Please design the lower end of a steel drum that houses a positioner's turning motor. The drum is a tube of 340 mm outside and 324 inside, and has two large openings in its sides where its supports join.

From below, a mechanic must be able to take out the motor, 80 mm square and 160 long, and reach the screws round it. In use the opening is shut by a thin dished lid. The lid's sunk part is 290 mm across and hangs outside the drum, 27 mm below the lid's rim, which reaches 334 mm. Six M5 × 8 screws pass through the 1.5 mm rim on a 310 mm circle. All diameters share the drum's axis.

The drum tilts 90° either way, so the lid may hang from its screws at any angle. It is light, and nothing else loads this end. Expect dust and spatter outside. 100 a year.

The lid needs threads and the drum's wall is only 8 mm thick, so I weld a flat ring across its end. The ring also keeps the tube round, which the two side openings weaken.

It is laser-cut from 6 mm S235. The thickness comes from the screws: M5 threads 6 mm long hold a light lid safely, with no nuts to reach for inside.

The outside is 340 mm, flush with the drum. The opening is 280 mm, which passes the motor with a hand beside it and leaves a rim 30 mm wide. The lid's sunk part is larger than the opening, so the rim stands over its edge all round.

The six threads on the 310 mm circle lie 4.5 mm inside the drum's wall. The screw ends, half a millimetre proud, come out in free space and clear the tube. The lid doesn't have to be centred closely, so the ring stays as cut, apart from its threads.

CAD program (CadQuery, mm):

```python
"""Drum floor."""

import cadquery as cq

DRUM_D = 340
DRUM_FLOOR_T = 6
DISH_D = 290
DISH_PCD = 310


# A round plate
result = (
    cq.Workplane("XY")
    .circle(DRUM_D / 2)
    .circle((DISH_D - 10) / 2)
    .extrude(DRUM_FLOOR_T)
    .cut(
        cq.Workplane("XY")
        .polarArray(DISH_PCD / 2, 0, 360, 6)
        .circle(5 / 2)
        .extrude(DRUM_FLOOR_T)
    )
)
```
